- Holds a drone's folded arm against its body during transport.
- Needed: 4,000 a year. Half of them are fitted upside down.
- Datum: the axis of the folded arm tube, at the middle of the clip.
- The tube is 50 mm across. It swings in from outside, sinking 3 degrees on its way, and comes to rest here, climbing 4 degrees along its length.
- The body's side beam has an upright outer face 67 mm inboard of the datum. It offers two 4.5 mm holes, 99 and 133 mm below the datum. The beam's top edge is about 85 mm below.
- The clip is also the stop for the folding motion.
- The arm should go in with a push of the hand, and come out at a pull of 70 to 170 N at the clip.
- Outdoors, 0 to 40 °C, wet, with spray chemicals.

The clip has to bend at each use and still be a firm stop, which suits glass-filled nylon. I mould it on its side, with the pull along the tube. The hook then needs no slide, and only the two screw holes, which cross the pull, are drilled.

The seat's walls stand 26.5 mm from its centre, for a tube of 25 mm radius. The tube climbs about 0.9 mm over half of the 26 mm width, so a close seat would bind. The tube comes to rest on the seat's inboard side.

A 5 mm jaw reaches over the tube, past its middle, and closes the mouth to about 47 mm. It then flares outward by 30 degrees to lead the tube in. I expect it to let go at about 110 N, to be tested.

The seat stands well above the beam, so a deep bracket carries it down to a 4 mm foot. Pockets leave a 3 mm web on one side and keep the sections thin enough to mould.

The part in CadQuery (millimetres):

```python
"""Arm clip, the way up that isn't overturned: x points outward from the drone's middle, y along the tube, z up.

The brief's datum, the axis of the resting tube at the clip's middle, lies at x = 272.1, y = 0, z = 26.6.
"""

from math import cos, radians, sin, tan
import cadquery as cq

STEP = 145
SIDE_X = 185
SIDE_W = 20
SIDE_SLOPE = 19
SIDE_SCREW_Z = 17
CLIP_Y, CLIP_W, CLIP_X, CLIP_Z, CLIP_R = 50, 26, 273.5, 26.6, 26.5
JAW_T, JAW_WRAP, JAW_FLARE, JAW_LEAD = 5, 39, 30, 11  # the clip's jaw reaches past the tube's middle, and lets go at about 110 N at the clip
TUBE_D = 50
BOSS_FILLET = 1


def outline(points):
    """A sketch through corners (u, v, radius)."""
    corners = [p[:2] for p in points]
    sketch = cq.Sketch().polygon([*corners, corners[0]])
    for u, v, radius in points:
        sketch = sketch.reset().vertices(cq.NearestToPointSelector((u, v, 0))).fillet(radius)
    return sketch.reset()


def inset(points, by):
    """The outline with its edges moved inward."""
    corners = [cq.Vector(*p[:2]) for p in points]
    hand = 1 if sum(a.cross(b).z for a, b in zip(corners, corners[1:] + corners[:1])) > 0 else -1
    ways = [(b - a).normalized() for a, b in zip(corners, corners[1:] + corners[:1])]
    moved = []
    for k, corner in enumerate(corners):
        turn = hand * ways[k - 1].cross(ways[k]).z
        p = corner + (ways[k] - ways[k - 1]) * (by / turn)
        radius = max(points[k][2] - by * (1 if turn > 0 else -1), 0.5)
        moved.append((p.x, p.y, radius))
    return moved


def prism(points, start, end, draft):
    """A body along y that narrows toward its end."""
    narrow = outline(inset(points, abs(end - start) * tan(radians(draft))))
    return (
        cq.Workplane("XZ", origin=(0, start, 0))
        .placeSketch(outline(points), narrow.moved(cq.Location(cq.Vector(0, 0, start - end))))
        .loft(ruled=True)
    )


def side_z(y):
    """The height of the side beams' middle."""
    return -STEP / 2 - y * tan(radians(SIDE_SLOPE))


def jaw_line(r, nose):
    """One face of the clip's jaw: round the tube, over its middle, and out along the lead-in."""
    wrap, flare = radians(JAW_WRAP), radians(JAW_FLARE)
    crown = cq.Vector(CLIP_X + r * tan(wrap / 2), CLIP_Z + r)
    throat = crown + cq.Vector(cos(wrap), -sin(wrap)) * (r * tan(wrap / 2) + nose * tan((wrap + flare) / 2))
    tip = throat + cq.Vector(cos(flare), sin(flare)) * (JAW_LEAD - (r - CLIP_R) * tan((wrap + flare) / 2))
    return [(CLIP_X - r, CLIP_Z + r, r - 1.5), (crown.x, crown.y, r - 0.5), (throat.x, throat.y, nose), (tip.x, tip.y, 1.5)]


CLIP_FOOT_X = SIDE_X + SIDE_W
CLIP_OUTLINE = [(CLIP_FOOT_X, -122, 1), (CLIP_FOOT_X + 4, -122, 1), (CLIP_FOOT_X + 4, -66, 1), (238, -66, 8), (299, -29, 5), (299, -14, 5), (284, CLIP_Z - CLIP_R, 10),
                (CLIP_X - CLIP_R, CLIP_Z - CLIP_R, TUBE_D / 2), *jaw_line(CLIP_R, JAW_T + 1), *jaw_line(CLIP_R + JAW_T, 1)[::-1],
                (CLIP_X - CLIP_R - JAW_T, 24, 6), (CLIP_FOOT_X, -10, 12)]
CLIP_POCKETS = [[(209, -40, 1.5), (209, -62, 2), (237, -62, 4), (295, -27, 2), (295, -16, 2), (282, -3.6, 6), (264, -3.6, 10), (255, 1.8, 2)],
                [(209, -35.5, 1.5), (252.4, 4.2, 2), (245, 13, 10), (243, 21.6, 1.8), (209, -10.8, 6)]]
CLIP_GUSSET, CLIP_FLOOR_Y = [(CLIP_FOOT_X + 2, -120), (CLIP_FOOT_X + 6, -120), (238, -65), (CLIP_FOOT_X + 2, -64)], CLIP_W / 2 - 3
CLIP_HOLES = [(0, side_z(CLIP_Y) + z) for z in (-SIDE_SCREW_Z, SIDE_SCREW_Z)]

clip = prism(CLIP_OUTLINE, CLIP_W / 2, -CLIP_W / 2, 0.5)
gusset = cq.Workplane("XZ", origin=(0, CLIP_W / 2, 0)).polyline(CLIP_GUSSET).close().extrude(CLIP_W / 2 - CLIP_FLOOR_Y)
clip = clip.union(gusset)
for pocket in CLIP_POCKETS:
    clip = clip.cut(prism(pocket, -CLIP_W / 2, CLIP_FLOOR_Y, 0.6))

floors = (
    clip.faces("|Y")
    .filter(lambda f: abs(f.Center().y - CLIP_FLOOR_Y) < 0.1)
    .sort(lambda f: f.Center().z)
    .vals()
)
gusset_root = [e for e in sorted(floors[0].Edges(), key=lambda e: e.Length())[:-1] if e.Center().z > CLIP_GUSSET[0][1] + 1]
pocket_roots = [e for floor in floors[1:] for e in floor.Edges()]
clip = clip.newObject([*gusset_root, *pocket_roots]).fillet(BOSS_FILLET)

screws = cq.Workplane("YZ", origin=(CLIP_FOOT_X - 1, 0, 0)).pushPoints(CLIP_HOLES).circle(4.5 / 2).extrude(5.5)
result = clip.cut(screws)
```
